Stacked 29.5 mm high, this sheet forms the wound iron of a two-phase stepping motor that has to hold 0.7 N m and run at 900 rpm, or 750 Hz in the iron. Everything is measured from the motor's axis. Inside turns a rotor of 25.9 mm with 50 teeth, at a 0.05 mm gap. The motor is 42 mm square, and four M3 tie screws pass through on a 31 mm square. A bell lies on each end of the stack, centred in the bore by a 25.99 mm spigot; the rear one has four dimples, 2 mm across and 37.6 by 22.6 mm apart, for the last sheet's pegs. Each pole gets 27 turns of 0.45 mm wire, laid by a needle 1 mm thick, over plastic that takes up to 0.95 mm on each wall of the slot. The sheets must lock together tooth on tooth. The stages need 118,000 sheets a year, and the rest of the motor range many more.

At 750 Hz solid iron would heat up with eddy currents, so the stack is made of 0.5 mm electrical steel, stamped in a progressive die.

Eight poles stand 45° apart. That is 6.25 pitches of the rotor's 7.2° teeth, so each pole is a quarter pitch off its neighbour, which gives the two phases. Each pole face has six teeth, parted by five round gullets of 1.05 mm. The poles are 5.2 mm wide, and 2.2 mm of yoke remains at the flats. The slots are 4.4 mm deep, with a 1.3 mm mouth that lets the 1 mm needle in. Each slot's corners under the pole shoes and at the yoke have a 0.25 mm radius, as a sharp corner on the punch soon chips. The plastic has sharp outer corners 0.03 mm off the iron, so these radii bite 0.06 mm into it; the designer of the plastic insulators is asked to round those corners to 0.3 mm, which clears the iron by 0.06 mm, before the mould is made.

Four half-sheared pegs, 1.5 mm across and 0.2 mm high, press into the next sheet and keep the teeth in line. They sit near the outer edge, outside the slots. A die can't hold a 0.05 mm gap over a whole stack, so the bore is stamped small and finished to 26 mm H6 after stacking. The tie holes are 3.3 mm.

CAD program (build123d, mm):

```python
"""Stator lamination, drawn with its bore as finished in the stack; the die stamps it smaller."""

import math
from build123d import *

WIDTH = 42
NEMA_SQUARE = 31
SHEET_T, STATOR_CORNER_D, TIE_HOLE = 0.5, 50, 3.3
STATOR_BORE = 26
POLES, POLE_W, SHOE_X, YOKE_X, SLOT_MOUTH, SLOT_R = 8, 5.2, 14.4, 18.8, 1.3, 0.25
TEETH, POLE_TEETH, GULLET_D, GULLET_SINK = 50, 6, 1.05, 0.1  # 1.8 degrees a step
POLE_ANGLE, TOOTH_ANGLE = 360 / POLES, 360 / TEETH
INTERLOCK_D, INTERLOCK_H = 1.5, 0.2  # half-sheared pegs lock each sheet into the next, tooth on tooth
STATOR_INTERLOCK_SPANS = (37.6, 22.6)
UP = (Align.CENTER, Align.CENTER, Align.MIN)
RIGHTWARD = (Align.MIN, Align.CENTER)


def polar(radius, angle):
    return radius * math.cos(math.radians(angle)), radius * math.sin(math.radians(angle))


def grid(across, along):
    return [(i * across / 2, j * along / 2) for i, j in ((-1, -1), (1, -1), (1, 1), (-1, 1))]


def lean(height, draft):
    return height * math.tan(math.radians(draft))


MOTOR_HOLES = grid(NEMA_SQUARE, NEMA_SQUARE)


def motor_outline(corner_d, inset=0.0):
    """The 42 mm square with turned corners."""
    with BuildSketch() as outline:
        Rectangle(WIDTH - 2 * inset, WIDTH - 2 * inset)
        Circle(corner_d / 2 - inset, mode=Mode.INTERSECT)
    return outline.sketch


def slot_corners(inset=0.0):
    """A winding slot, centred on x between two poles, moved in from the iron by inset."""
    half, flank = POLE_ANGLE / 2, POLE_W / 2 + inset
    shoe, yoke = SHOE_X + inset, YOKE_X - inset
    lower = [Vector(u, v).rotate(Axis.Z, -half) for u, v in ((shoe, lean(shoe, half)), (shoe, flank), (yoke, flank), (yoke, lean(yoke, half)))]
    return [(p.X, p.Y) for p in lower] + [(p.X, -p.Y) for p in lower[2:0:-1]]


def winding_slot(inset, mouth, radius=0):
    """The slot with its mouth toward the bore."""
    with BuildSketch() as slot:
        Polygon(*slot_corners(inset), align=None)
        if radius:
            fillet(slot.vertices(), radius)
        with Locations((STATOR_BORE / 2 - 1, 0)):
            Rectangle(YOKE_X - STATOR_BORE / 2, mouth, align=RIGHTWARD)
    return slot.sketch


def round_the_poles():
    """One place for each slot."""
    return PolarLocations(0, POLES, start_angle=POLE_ANGLE / 2)


STATOR_GULLETS = [polar(STATOR_BORE / 2 + GULLET_SINK, POLE_ANGLE * pole + TOOTH_ANGLE * (i + 1 - POLE_TEETH / 2)) for pole in range(POLES) for i in range(POLE_TEETH - 1)]
STATOR_INTERLOCKS = grid(*STATOR_INTERLOCK_SPANS)

with BuildPart() as sheet:
    with BuildSketch():
        add(motor_outline(STATOR_CORNER_D))
        Circle(STATOR_BORE / 2, mode=Mode.SUBTRACT)
        with round_the_poles():
            add(winding_slot(0, SLOT_MOUTH, SLOT_R), mode=Mode.SUBTRACT)
        with Locations(*STATOR_GULLETS):
            Circle(GULLET_D / 2, mode=Mode.SUBTRACT)
        with Locations(*MOTOR_HOLES):
            Circle(TIE_HOLE / 2, mode=Mode.SUBTRACT)
    extrude(amount=SHEET_T)
    with Locations(*STATOR_INTERLOCKS):
        Cylinder(INTERLOCK_D / 2, SHEET_T + INTERLOCK_H, align=UP)
        Cylinder(INTERLOCK_D / 2, INTERLOCK_H, align=UP, mode=Mode.SUBTRACT)

result = sheet.part
```
